A small pivot is needed where a pull link meets the swinging sector of a pressure gauge. It stays fast in the sector while the link turns on it.

Requirements, measured forward from the sector's front face:
- The sector is 0.8 mm thick, with a 1.7 mm hole.
- The link is 0.6 mm thick, with a 3.0 mm reamed eye, 5 mm across outside. It needs 0.05 mm of play on the diameter and 0.4 mm endways.
- A fixed plate lies 2.0 mm forward; stay behind it. The sector's own end play can bring it 0.2 mm nearer to the plate.
- Behind the sector there is 5 mm of free depth.
- The link pulls sideways with less than 1 N, swinging about 24° on the pivot, unoiled.
- It need never come apart. 50,000 are used a year.

The link has to stay loose while the pivot is fixed hard, so the two jobs get separate diameters. A 2.95 mm journal, 1.0 mm long, carries the link and gives it the required play. Its shoulder lands on the sector, so closing the rivet cannot pinch the link.

Behind the shoulder a 1.6 mm shank passes through the sector, and its end is staked into a 2.4 mm lip, 0.4 mm thick. In front, a 4.4 mm head covers the 3.0 mm eye. The head is 0.7 mm thick, so it ends 1.7 mm forward and clears the plate by 0.3 mm, or by 0.1 mm when the sector's end play is taken up forward.

C260 brass cold heads well and, once annealed, is soft enough to stake. The shank is extruded and the head upset from wire, with almost no waste at 50,000 a year. Extruding 2.9 mm wire to 1.6 mm cuts its section by 70% and leaves the shank spring-hard, so the headed blanks must be annealed before staking, or the lip may split.

Annealing softens the journal too, and the staking force passes through it. Pressing the 2.4 mm lip flat at about 450 MPa takes 2 kN, which puts 300 MPa on the journal's 6.8 mm². It yields at some 100 MPa, so it would swell and grip the link. The lip must therefore be rolled over with an orbital tool, at a fifth of that force or less, and the first ones staked checked for a link that still swings freely.

The model, in FreeCAD:

```python
"""Link rivet, shown staked. z = 0 is the sector's back face; its front face is at z = 0.8, and +z points forward."""

import FreeCAD as App
import Part
from FreeCAD import Vector

END_PLAY = 0.2
STRIP = 0.8
LINK_T = 0.6
LINK_HOLE = 3
LINK_PLAY = 0.05
RIVET_HEAD_D = 4.4
RIVET_HEAD_T = 0.7
RIVET_D = 1.6
STAKE_LIP, STAKE_T, BREAK = 0.8, 0.4, 0.2
STAKED_RIVET = (RIVET_D + STAKE_LIP, STAKE_T)
LINK_PIVOT = (LINK_HOLE - LINK_PLAY, LINK_T + 2 * END_PLAY)
RIVET_STEPS = -STAKE_T, [STAKED_RIVET, (RIVET_D, STRIP), LINK_PIVOT, (RIVET_HEAD_D, RIVET_HEAD_T)]


def stepped(z, steps):
    """A round piece along z."""
    pieces = []
    for d, length in steps:
        pieces.append(Part.makeCylinder(d / 2, length, Vector(0, 0, z)))
        z += length
    return pieces[0].multiFuse(pieces[1:]).removeSplitter()


part = stepped(*RIVET_STEPS)
top_edge = max(part.Edges, key=lambda e: e.CenterOfMass.z)

result = part.makeFillet(BREAK, [top_edge])
Part.show(result)
```
